A microphone listens through a pinhole in a plastic wall. A disc of fine cloth, 4 mm across, keeps dust out of it and has to be fixed over the hole.
- Pinhole: 0.6 mm, in the floor of a recess 4.3 mm wide. One end of the recess is closed, 2.15 mm from the hole's middle; the other runs out to the wall's edge.
- Thickness available between floor and cloth: 0.15 mm.
- The cloth in front of the hole must stay free to pass sound.
- A soft seal presses on the cloth's other face, so the joint is never pulled apart in use. It has to hold during assembly.
- One per product, 30,000 a year, placed by hand.

With 0.15 mm to spare and no pull in use, a ring of double-sided polyester tape is enough. It is die-cut, since its shape is flat and the number large.

The outside is 4 mm, the same as the cloth, and leaves 0.15 mm a side in the recess. The bore is 1.5 mm. That is 0.45 mm wider all round than the pinhole, so a ring placed fully to one side of the recess, or against its closed end, still keeps adhesive off the hole. Toward the open end nothing stops the ring, and 0.45 mm off centre brings adhesive to the hole's edge, so whoever places it pushes it toward the closed end. It also opens about six times the pinhole's area of cloth to the sound (1.5² / 0.6²). The land that remains is 1.25 mm wide all round, which holds the cloth and closes the path along the wall.

CAD program (build123d, mm):

```python
"""Microphone tape."""

from build123d import *

TAPE_THICK = 0.15
SEAL_D = 4.0
SEAL_BORE = 1.5
outside = SEAL_D
thick = TAPE_THICK
bore = SEAL_BORE

with BuildPart() as piece:
    with BuildSketch():
        Circle(outside / 2)
        if bore:
            Circle(bore / 2, mode=Mode.SUBTRACT)
    extrude(amount=thick)

result = piece.part
```
